A pleated cloth sleeve round an air bladder has two side panels. You design what joins them: the sleeve's outer wall, inner wall and both ends. It shares the sleeve's tension at up to 150 kPa.

The knee axis is the datum; angles run from the rear upward. The panels' folds fan out from the line where the planes of the sleeve's two ends meet, 16 mm ahead of the axis. They begin 41 to 48 mm from the axis at the inner wall and end 118 to 138 mm from it at the outer. At the outer wall the panels are 33 to 64 mm apart. The ends lie flat, parallel to the planes at +50° and -64° and 13.6 mm outside them. Each end is clamped by four M3 screws, 35 mm apart across the sleeve, at 61 and 109 mm along the upper end and 56.5 and 104.5 along the lower. An 11.9 mm air fitting passes at 70 and 65.5 mm. Inside each panel's edge runs a 20 mm woven binding tape, half on the panel and half on your part, and sewn to both. A rigid ring at -3.5° holds the sleeve's waist: your part is whipped to the ring's inner and outer bars before anything goes into the sleeve.

Two rigid clamp plates, 75 × 45 mm, and a folded bladder must go in after the panels are sewn on. No needle may come near the bladder. Yearly need: 150.

Four separate walls would put seams at the clamped ends, under the cloth's full tension. I make one strip of 0.3 mm woven nylon that runs round outer wall, ends and inner wall. It is cut flat, with its edges following the panels' changing distance, and folded where they fold. The edges end at the panels' inner faces and have no seam allowance, as the binding tapes take the stitches.

The strip has to begin and end somewhere, and that place serves as the mouth for plates and bladder. I put it in a trough of the outer wall at -10.5°, more than 50° from either end. The strip is 64 mm wide there. The tapes' halves on the strip must be slit at the mouth too: uncut, they would leave 64 - 2 × 10 = 44 mm for plates 45 mm wide. Both ends of the strip turn outward there as 7 mm lips. They can be sewn together from outside, last of all, with the needle clear of the bladder. The trough is 122 mm from the axis, so the lips stay below the neighbouring crests at 137 to 138 mm.

Each flat end has four 3.4 mm holes for the screws and one of 12 mm for the air fitting.

The model, in CadQuery:

```python
"""Sleeve gusset. One flat strip: outer wall, both ends and inner wall."""

import math
import cadquery as cq

THIGH_ANGLE, SHANK_ANGLE = 50, -64
PLATE_Z = 14
PLATE_W = 66
PLATE_X = {"thigh": 40, "shank": 35.5}
CLAMP_X = 45
CLAMP_PITCH = (48, 35)
CLAMP_SCREWS = [(CLAMP_X + i * CLAMP_PITCH[0] / 2, j * CLAMP_PITCH[1] / 2) for i in (-1, 1) for j in (-1, 1)]
PORT_X = 30
M3_CLEAR = 3.4
COVER_T = 0.25
CLOTH = 0.3
SLEEVE_Z = PLATE_Z - COVER_T - CLOTH / 2
CREST, TROUGH, WAIST = (41, 138, 16.5), (48, 122, 32), (47.1, 137, 24.5)
PLEATS = [(THIGH_ANGLE, 44, 131, 24), (41, 46, 121, 29), *[(35 - 4.7 * k, *(TROUGH if k % 2 else CREST)) for k in range(8)], (-4, *WAIST),
          *[(-10.5 - 5.5 * k, *(CREST if k % 2 else TROUGH)) for k in range(7)], (-49, 41, 133, 17), (-55, 44, 118, 28.5), (SHANK_ANGLE, 41, 125, 24)]
FAN_Y, PLEAT_R = 23, 1.5 * CLOTH  # half width where the folds would meet; radius of a fold
MOUTH_FOLD, MOUTH_LIP = 11, 7  # the gusset's ends stand out of this trough and are sewn together last
MOUTH_GAP = 0.002  # keeps the two lips from fusing
PORT_HOLE = 12


def sin(angle):
    return math.sin(math.radians(angle))


def cos(angle):
    return math.cos(math.radians(angle))


def polar(r, angle):
    return r * cos(angle), r * sin(angle)


def punches(arm):
    """The tools for the holes in one of the bellows' ends: for the air port or relief valve and the clamp screws."""
    angle, side = {"thigh": (THIGH_ANGLE, 1), "shank": (SHANK_ANGLE, -1)}[arm]
    plane = cq.Plane(origin=(0, 0, 0), xDir=(cos(angle), 0, sin(angle)), normal=(-side * sin(angle), 0, side * cos(angle)))
    return (
        cq.Workplane(plane)
        .workplane(offset=SLEEVE_Z - 2)
        .pushPoints([(PLATE_X[arm] + PORT_X, 0)])
        .circle(PORT_HOLE / 2)
        .extrude(4)
        .pushPoints([(PLATE_X[arm] + x, y) for x, y in CLAMP_SCREWS])
        .circle(M3_CLEAR / 2)
        .extrude(4)
    )


def folds(shift=0):
    """The inner and the outer end of each fold in the sleeve's side toward the leg, both moved by shift toward the fold's middle."""
    x, z = polar(-SLEEVE_Z / sin((THIGH_ANGLE - SHANK_ANGLE) / 2), (THIGH_ANGLE + SHANK_ANGLE) / 2)
    apex, ends = cq.Vector(x, FAN_Y, z), []
    for angle, start, end, half in PLEATS:
        along = x * cos(angle) + z * sin(angle)
        near, far = (math.sqrt(along ** 2 - x ** 2 - z ** 2 + r ** 2) - along for r in (start, end))
        line = cq.Vector(cos(angle), (half - FAN_Y) / far, sin(angle))
        ends.append((apex + line * (near + shift), apex + line * (far - shift)))
    return ends


def sleeve_plan():
    """The corners of the sleeve as seen along the knee axis: down the outer wall and up the inner one."""
    inner, outer = zip(*folds())
    return [cq.Vector(p.x, p.z) for p in (*outer, *reversed(inner))]


def mirrored(p):
    return cq.Vector(p.x, -p.y, p.z)


def lies_on(edge, lines):
    """Whether a straight edge lies on one of the lines, each given by two points."""
    if edge.geomType() != "LINE":
        return False
    ends = (edge.startPoint(), edge.endPoint())
    return any(all((p - a).cross((b - a).normalized()).Length < 0.01 for p in ends) for a, b in lines)


def pleated(inset):
    """All that lies between the sleeve's two pleated sides, that far inside the middle of their cloth, with rounded folds; it reaches past the gusset all round."""
    lines = folds(-CREST[0] + 8)
    normals = [(b - a).cross(c - a).normalized() for (a, b), (c, _) in zip(lines, lines[1:])]
    mitres = [(m + n) * (inset / (1 + m.dot(n))) for m, n in zip([normals[0], *normals], [*normals, normals[-1]])]
    lines = [[p - mitre for p in line] for line, mitre in zip(lines, mitres)]
    lines[0], lines[-1] = ([p + (p - q) * 0.2 for p, q in zip(lines[i], lines[j])] for i, j in ((0, 1), (-1, -2)))
    frames = [[a, b, mirrored(b), mirrored(a)] for a, b in lines]
    facets = [[a[k - 1], a[k], b[k], b[k - 1]] for a, b in zip(frames, frames[1:]) for k in range(4)]
    faces = [cq.Face.makeFromWires(cq.Wire.makePolygon(corners, close=True)) for corners in (frames[0], *facets, frames[-1])]
    ring = cq.Workplane("XZ").circle(CREST[1] + 4).circle(CREST[0] - 4).extrude(PLATE_W, both=True)
    room = cq.Workplane(obj=cq.Solid.makeSolid(cq.Shell.makeShell(faces))).intersect(ring)
    for first, radius in ((1, PLEAT_R - inset), (2, PLEAT_R + inset)):
        axes = [line for a, b in lines[first:-1:2] for line in ((a, b), (mirrored(a), mirrored(b)))]
        edges = [edge for edge in room.edges().vals() if lies_on(edge, axes)]
        room = room.newObject(edges).fillet(radius)
    return room


def gusset_corners():
    """The gusset's way from one lip of the mouth round the sleeve to the other."""
    corners, angle = sleeve_plan(), PLEATS[MOUTH_FOLD][0]
    root, lip, aside = corners[MOUTH_FOLD], cq.Vector(*polar(MOUTH_LIP, angle)), cq.Vector(*polar(1, angle - 90))
    ring = [*corners[MOUTH_FOLD + 1:], *corners[:MOUTH_FOLD]]
    first, last = (root + (p - root) * ((CLOTH + MOUTH_GAP) / 2 / abs((p - root).dot(aside))) for p in (ring[0], ring[-1]))
    return [first + lip, first, *ring, last, last + lip]


def strip(corners):
    """The outline of the cloth along the corners, rounded at each: up its left face and back down the other."""
    half = CLOTH / 2
    along = (corners[1] - corners[0]).normalized()
    start = corners[0] - cq.Vector(-along.y, along.x) * half
    outline = cq.Workplane("XZ").moveTo(start.x, start.y)
    for way in (corners, corners[::-1]):
        steps = [(b - a).normalized() for a, b in zip(way, way[1:])]
        normals = [cq.Vector(-step.y, step.x) for step in steps]
        begin, end = way[0] + normals[0] * half, way[-1] + normals[-1] * half
        outline = outline.lineTo(begin.x, begin.y)
        for corner, m, n in zip(way[1:], normals, normals[1:]):
            turn = math.copysign(PLEAT_R, m.cross(n).z)
            centre = corner + (m + n) * (turn / (1 + m.dot(n)))
            p, q, r = (centre + v * (half - turn) for v in (m, (m + n).normalized(), n))
            outline = outline.lineTo(p.x, p.y).threePointArc((q.x, q.y), (r.x, r.y))
        outline = outline.lineTo(end.x, end.y)
    return outline.close()


gusset = strip(gusset_corners()).extrude(PLATE_W, both=True)
gusset = gusset.intersect(pleated(CLOTH / 2))
for arm in PLATE_X:
    gusset = gusset.cut(punches(arm))

result = gusset
```
